This part is the edge of a giant moth's hindwing. It gives the wing its outline and holds the stretched cloth.

- Datum: the wing's upright hinge, at the height where forewing and hindwing meet. Sizes run outward and down, in the wing's own plane.
- The wing should look like an Atlas moth's: full at the side, drawn out below, within 900 × 1,050 mm.
- Spar: its line starts 23 mm out and 32 mm down and runs 42 degrees downward. Where it crosses the edge it is a 20 mm tube, with its axis 14 mm behind.
- Ribs: four 6 mm rods fan out from 10 mm out and 22 mm down, at 13, 29, 46 and 56 degrees downward.
- Brace: a 4 mm plate on edge crosses the spar squarely, 700 mm along the spar's line. Both its ends are welded to the back of the edge, and so tie the lower edge to the spar.
- Fan plate: 2.5 mm thick, 150 to 200 mm from the point where the ribs' lines meet. It fills the wing from upper to lower edge there, and is welded to both.
- The root must stay open toward the hinge.
- Cloth is wrapped right round the edge and bonded to itself.
- Loads: 244 N over the wing in a 25 m/s gust; a visitor's pull of 100 N at the lower edge.
- 40 a year.

Cloth wrapped round an edge wants it round and smooth, so the rim is one S355 rod, 8 mm thick and about 2.8 m long. It is bent in one plane: the frame can be welded flat on a template, and spar and ribs meet the rim without packing.

The outline is a chain of straights and arcs, which a bender can follow. It runs about 800 mm outward and 950 mm down. Most bends are wide, up to 1,500 mm in radius. The tightest, near the root, is 16 mm, twice the rod's thickness.

Both ends stop about 40 mm from the hinge, which leaves the root open. An 8 mm rod has 2.4 times the bending section of the 6 mm ribs, and it needs it, since the lower edge hangs far from the spar. I estimate 230 MPa in the frame under the 100 N pull, against 355; a load test must confirm it.

The part in FreeCAD (millimetres):

```python
"""Hindwing rim."""

import math
import FreeCAD as App
import Part
from FreeCAD import Vector

HINDWING = [(42, -9, 0), (590, 4, 300), (805, -135, 60), (793, -270, 600), (803, -420, 600), (782, -640, 200), (680, -815, 400), (628, -928, 50),
            (478, -952, 450), (340, -922, 25), (324, -825, 150), (256, -735, 80), (152, -340, 1500), (66, -100, 16), (40, -86, 0)]
RIM_D = 8


def sin(degrees):
    return math.sin(math.radians(degrees))


def cos(degrees):
    return math.cos(math.radians(degrees))


def bent(corners):
    """The straights and arcs of a rod through corners (x, y, bend radius): (start, end) or (start, middle, end)."""
    points, runs = [Vector(x, y, 0) for x, y, _ in corners], []
    here = points[0]
    for a, b, c, (_, _, r) in zip(points, points[1:], points[2:], corners[1:]):
        u, v = (b - a).normalize(), (c - b).normalize()
        half = math.degrees(u.getAngle(v)) / 2
        reach = r * sin(half) / cos(half)
        runs += [(here, b - u * reach), (b - u * reach, b + (v - u).normalize() * (r / cos(half) - r), b + v * reach)]
        here = b + v * reach
    return runs + [(here, points[-1])]


def course(corners):
    return Part.Wire([Part.LineSegment(*run).toShape() if len(run) == 2 else Part.Arc(*run).toShape() for run in bent(corners)])


corners = HINDWING
d = RIM_D

path = course(corners)
start, end = bent(corners)[0]
profile = Part.Wire([Part.Circle(start, end - start, d / 2).toShape()])
rod = path.makePipeShell([profile], True, False)

result = rod
Part.show(result)
```
